In a motor's cast aluminium rear shield, the rear bearing must be able to slide lengthways as the frame warms by some 60 K, without wearing the casting. Provide the lining for its seat. The shield's bore is 52 mm across and 17.2 mm deep from its mouth, with a 17 mm hole in the bottom; from 15.5 mm down, the shield's floor stiffens the bore. The bearing is a 6204, 47 mm by 14 mm, level with the mouth and loaded with 360 N radially. Behind it a wave washer, 46.6 mm outside and 39.2 mm inside, works at 2.2 mm height and pushes with 90 N. Yearly quantity: 10,000.

Steel takes the sliding and the spring's contact better than cast aluminium, so the sleeve is turned from C45 tube. Its outside is 52.09 mm. The aluminium outgrows it by 52 × 11e-6 × 60 = 0.03 mm, so 0.06 mm of the press fit remains when warm.

Only the first 11 mm grip. Behind that the outside drops to 51.9 mm, a loose pilot that starts the sleeve straight and keeps the stiff floor from squeezing the bore. The bore is made 47.05 mm; pressing in should close it by about 0.03 mm, which still lets the bearing slide.

Length adds up as 14 mm of bearing, 2.2 mm of spring and a 1 mm lip. The lip's 38 mm hole is smaller than the washer's, so the spring bears on steel all round.

The model, in build123d:

```python
"""Bearing sleeve."""

from build123d import *

LEAD_IN = 0.5
REAR_BEARING = (20, 47, 14)
SLEEVE_D, SLEEVE_FIT, SLEEVE_PLAY = 52, 0.09, 0.05  # pressing it in closes the bore by 0.03, and the bearing still slides
SLEEVE_GRIP, SLEEVE_PILOT_D = 11, 51.9  # behind the grip it is only a pilot, so that the shield's stiff floor doesn't squeeze it
SLEEVE_LIP_D, SLEEVE_LIP_T = 38, 1  # a steel seat for the wave washer
WAVE_H = 2.2
SLEEVE_L = REAR_BEARING[2] + WAVE_H + SLEEVE_LIP_T


def outline(points, plane=Plane.XY):
    """A closed outline; a third number rounds that corner."""
    with BuildSketch(plane) as sketch:
        with BuildLine():
            Polyline(*[p[:2] for p in points], close=True)
        make_face()
        for x, y, radius in (p for p in points if len(p) == 3):
            fillet(sketch.vertices().sort_by_distance((x, y, 0))[0], radius)
    return sketch.sketch


def half_section(points):
    """Points (radius, z), to be revolved about Z."""
    return outline(points, Plane.XZ)


bore, outside = (REAR_BEARING[1] + SLEEVE_PLAY) / 2, (SLEEVE_D + SLEEVE_FIT) / 2
lip, floor, pilot = SLEEVE_LIP_D / 2, SLEEVE_L - SLEEVE_LIP_T, SLEEVE_PILOT_D / 2
with BuildPart() as sleeve:
    revolve(half_section([(bore + LEAD_IN, 0), (outside, 0), (outside, SLEEVE_GRIP), (pilot, SLEEVE_GRIP + LEAD_IN), (pilot, SLEEVE_L - LEAD_IN),
                          (pilot - LEAD_IN, SLEEVE_L), (lip, SLEEVE_L), (lip, floor), (bore, floor), (bore, LEAD_IN)]), Axis.Z)

result = sleeve.part
```
